A fitter opens this cover to part the plug pairs inside a welding robot's forearm. Please design it for 1,000 a year.

Origin: centre of the underside, x along the forearm, z outward. The forearm's skin is nearly round, about 106 mm across at x = −50 and 96 mm at x = +50, with its axis 28 mm below the underside. The cover must fill the cut in that skin flush. The cut is 101 mm long and open at both sides.

The forearm has a flat seat 2 mm below the underside, with a window 84 × 42 mm and four M4 threads at x = ±38, y = ±28. The threads run through into the forearm, so each screw has a bonded sealing washer, 8 mm across, under its head. A 3 mm sponge gasket fills the 2 mm gap and must not be squeezed further. Plugs may rise 5 mm above the underside.

Conditions are spatter, dust and splashed water, IP67. Loads are knocks only.

At 100 mm long, the cover leaves 0.5 mm at each end of the cut, measured at the underside; its leaning ends widen this to nearly 1 mm at the crown. Its outside is the forearm's own tapering skin, so it stands about 25 mm high at the thick end and 20 mm at the other.

I mould it in PC-ABS V0, which suits the curved skin and resists flame. Walls are 3 mm, which leaves ample height for the plugs. The end walls lean 1° for release, and the hollow has 1.5 mm radii where they meet the skin, against cracks from knocks.

Each screw sits in a drafted well inside a round boss. Its floor is 3 mm thick, and its 5.96 mm hole grips a steel sleeve. The sleeve meets the forearm's seat when the gasket is at 2 mm, so a hard pull on the screw neither crushes the sponge nor bends the cover.

The gate lies inside the crown, clear of skin and rim.

The model, in FreeCAD:

```python
"""Hatch cover."""

import math
import FreeCAD as App
import Part
from FreeCAD import Vector

FOREARM_ROWS = [(106, 140, 140), (118, 140, 140), (132, 137, 137), (160, 122, 122), (190, 107, 107), (225, 101, 101), (290, 96, 98),
                (360, 90, 96), (430, 84, 95), (500, 80, 92)]
HATCH_X = 245
HATCH_L = 100
HATCH_Y = 28
HATCH_SCREWS = (76, 56)
COVER_WALL = 3
COVER_WELL = 8.6
SPRUE_D, SPRUE_STUB = 4.5, 0.4  # each cover is gated inside its crown, away from its skin and its sealing rim
SLEEVE_HOLE = 5.96


def corners_of(size):
    return [(sx * size[0] / 2, sy * size[1] / 2) for sx, sy in ((1, 1), (-1, 1), (-1, -1), (1, -1))]


def quarter_poles():
    """Poles of the cubic spline through seven points of a unit quarter circle, with the circle's own speed at both ends."""
    points = [Vector(math.cos(k * math.pi / 12), math.sin(k * math.pi / 12), 0) for k in range(7)]
    speed = math.pi / 12
    first = points[0] + Vector(0, speed / 3, 0)
    last = points[6] + Vector(speed / 3, 0, 0)
    diagonal = [3.5, 4, 4, 4, 3.5]
    poles = [p * 6 for p in points[1:6]]
    poles[0] = poles[0] - first * 1.5
    poles[4] = poles[4] - last * 1.5
    for k in range(1, 5):
        factor = 1 / diagonal[k - 1]
        diagonal[k] -= factor
        poles[k] = poles[k] - poles[k - 1] * factor
    poles[4] = poles[4] * (1 / diagonal[4])
    for k in (3, 2, 1, 0):
        poles[k] = (poles[k] - poles[k + 1]) * (1 / diagonal[k])
    return [(p.x, p.y) for p in (points[0], first, *poles, last, points[6])]


QUARTER = quarter_poles()


def oval(x, width, height):
    """An oval section of the forearm, in the hatch's frame."""
    quarters, poles = [], QUARTER
    for _ in range(4):
        curve = Part.BSplineCurve()
        curve.buildFromPolesMultsKnots([Vector(x - HATCH_X, height / 2 * v, -HATCH_Y - width / 2 * u) for u, v in poles],
                                       [4, 1, 1, 1, 1, 1, 4], [0.0, 1.0, 2.0, 3.0, 4.0, 5.0, 6.0], False, 3)
        quarters.append(curve.toShape())
        poles = [(-v, u) for u, v in poles]
    return Part.Wire(quarters)


def even(rows, count=36):
    """Rows at even steps, on curves that pass through the given ones and never overshoot them."""
    flat = [(x, -w / 2, x, w / 2, h) for x, w, h in rows]
    steps = [math.dist(a, b) for a, b in zip(flat, flat[1:])]
    rates = [[(v - u) / h for u, v in zip(a, b)] for a, b, h in zip(flat, flat[1:], steps)]
    slopes = [rates[0], *([2 * p * q / (p + q) if p * q > 0 else 0 for p, q in zip(a, b)] for a, b in zip(rates, rates[1:])), rates[-1]]
    for i in range(count):
        s, k = i * sum(steps) / (count - 1), 0
        while k < len(steps) - 1 and s > steps[k]:
            s, k = s - steps[k], k + 1
        t, h = s / steps[k], steps[k]
        row = [(1 + 2 * t) * (1 - t) ** 2 * a + t * (1 - t) ** 2 * h * p + t * t * (3 - 2 * t) * b + t * t * (t - 1) * h * q
               for a, b, p, q in zip(flat[k], flat[k + 1], slopes[k], slopes[k + 1])]
        yield row[0], 2 * row[3], row[4]


def forearm_tube(wall=0):
    """The forearm's tapered tube."""
    rows = [(x, w - 2 * wall, h - 2 * wall) for x, w, h in FOREARM_ROWS]
    return Part.makeLoft([oval(*row) for row in even(rows)], True, False, False, 8)


def tapered_block(length, low):
    """A block whose ends lean in by 1 degree, wider than the forearm."""
    high = low + 40
    top = length - 2 * 40 * math.tan(math.radians(1))
    profile = Part.makePolygon([Vector(-length / 2, -70, low), Vector(length / 2, -70, low), Vector(top / 2, -70, high),
                                Vector(-top / 2, -70, high), Vector(-length / 2, -70, low)])
    return Part.Face(profile).extrude(Vector(0, 140, 0))


def screw_well(at):
    """The sunk seat and the hole of a cover's screw."""
    hole = Part.makeCylinder(SLEEVE_HOLE / 2, COVER_WALL + 1, Vector(*at, -1))
    seat = Part.makeCone(COVER_WELL / 2, (COVER_WELL + 2.5) / 2, 75 - COVER_WALL, Vector(*at, COVER_WALL))
    return hole.fuse(seat)


def well_boss(at):
    """The wall round a screw's well."""
    radius = COVER_WELL / 2 + 2
    return Part.makeCone(radius, radius + 77 * math.tan(math.radians(1)), 77, Vector(*at, -2))


screws = corners_of(HATCH_SCREWS)

outer = tapered_block(HATCH_L - 4 * math.tan(math.radians(1)), 0).common(forearm_tube())

hollow = tapered_block(HATCH_L - 2 * COVER_WALL, -1).common(forearm_tube(COVER_WALL))
if hollow.ShapeType != "Solid":
    hollow = hollow.Solids[0]
end_arcs = [e for e in hollow.Edges if e.CenterOfMass.z > 0 and e.BoundBox.XLength < 5]
hollow = hollow.makeFillet(COVER_WALL / 2, end_arcs)

# The top of the cover's hollow, where its sprue stands
crown = max(v.Z for wire in hollow.slice(Vector(1, 0, 0), 0) for v in wire.Vertexes)
stub = Part.makeCylinder(SPRUE_D / 2, SPRUE_STUB + COVER_WALL / 2, Vector(0, 0, crown - SPRUE_STUB))

hollow = hollow.cut([well_boss(p) for p in screws])
shell = outer.cut(hollow).fuse(stub)
shell = shell.cut([screw_well(p) for p in screws])

result = shell
Part.show(result)
```
